- One of two outer arms of a scissor lift that raises a camera boom on a sewer crawler.
- Datum: the middle pivot; x toward the lower end, y upward (mm).
- Lower end at (167, 0): screwed with M5 to the end of an 8 mm cross shaft, which a push rod moves.
- Middle: takes the M6 thread of the pivot pin, its shoulder against the arm's inner face. The thread runs from 1.6 to 8.7 beyond the shoulder, so a separate boss, 19 mm across and 4 thick, is welded to the arm's outer face and tapped in line with it.
- Upper end, 172 from the middle: holds a fixed 8 mm pin for the boom's tail.
- The line from lower end to middle works between 15 and 48 degrees to the floor. At 15 the upper half should lie about level, so that the boom folds low.
- Loads, if the boom is driven against the pipe's crown: 250 N along the rod and 390 N up from the slide, both at the lower end; 80 N up at the upper end.
- Constant sewage and grit. 120 a year, left and right.

To lie level at the lowest pose, the upper half must bend down by about 15 degrees. I crank it by 15.5, which puts the upper pin at (−165.7, −46).

A flat profile does all this, so the arm is laser-cut from 4.76 mm 304 plate. It needs no folding and no coating that grit could wear off, and the same blank turned over serves the other side.

The upper limb is most stressed some 109 mm from the upper pin, where it is 13.1 mm wide. There 80 N gives 80 × 109 / 137 = 64 MPa, against a yield of about 205. Toward the middle pivot the profile deepens to 26, where the moment is largest and a hole is cut through.

The three holes differ with their jobs: 5.5 clearance for the cross shaft's screw, an M6 thread for the pivot pin, and 7.98 for pressing in the 8 mm tail pin, which is then welded. A laser cut scatters by about 0.1, too much for a press fit, so the tail pin's hole is cut undersize and reamed. The plate alone would hold only 4.76 − 1.6 = 3.2 mm of the pivot pin's thread; with the boss welded on it holds all 7.1.

The part in CadQuery (millimetres):

```python
"""Outer arm. Its origin is the middle pin and its x runs to the cross shaft."""

from math import cos, radians, sin
import cadquery as cq

CLEAR = {1.6: 1.8, 2: 2.4, 2.5: 2.9, 3: 3.4, 4: 4.5, 5: 5.5, 6: 6.6}
TIGHT = 0.02
PLATE = 4.76
LOWER_LIMB = 167
UPPER_LIMB = 172
ARM_BEND = 15.5
PIN_D = 8
UPPER_PIN = (-UPPER_LIMB * cos(radians(ARM_BEND)), -UPPER_LIMB * sin(radians(ARM_BEND)))


def disc(centre, r):
    return cq.Workplane("XY").moveTo(*centre).circle(r).extrude(PLATE)


arm = (
    cq.Workplane("XY")
    .polyline([(-169.4, -38.3), (-162, -53.7), (-93, -22), (-62, -18), (-50, -25), (-19, -20), (19, -11), (150, 4), (161, -6.6), (175.8, 1.5), (172, 18), (166, 22),
               (9, 4.5), (-9, 3), (-105, -11)])
    .close()
    .extrude(PLATE)
)
for centre, r in ((UPPER_PIN, 8.6), ((0, 0), 10.5), ((LOWER_LIMB, 0), 9)):
    arm = arm.union(disc(centre, r))
for centre, d in (((0, 0), 6), (UPPER_PIN, PIN_D - TIGHT), ((LOWER_LIMB, 0), CLEAR[5])):
    arm = arm.cut(disc(centre, d / 2))

result = arm
```
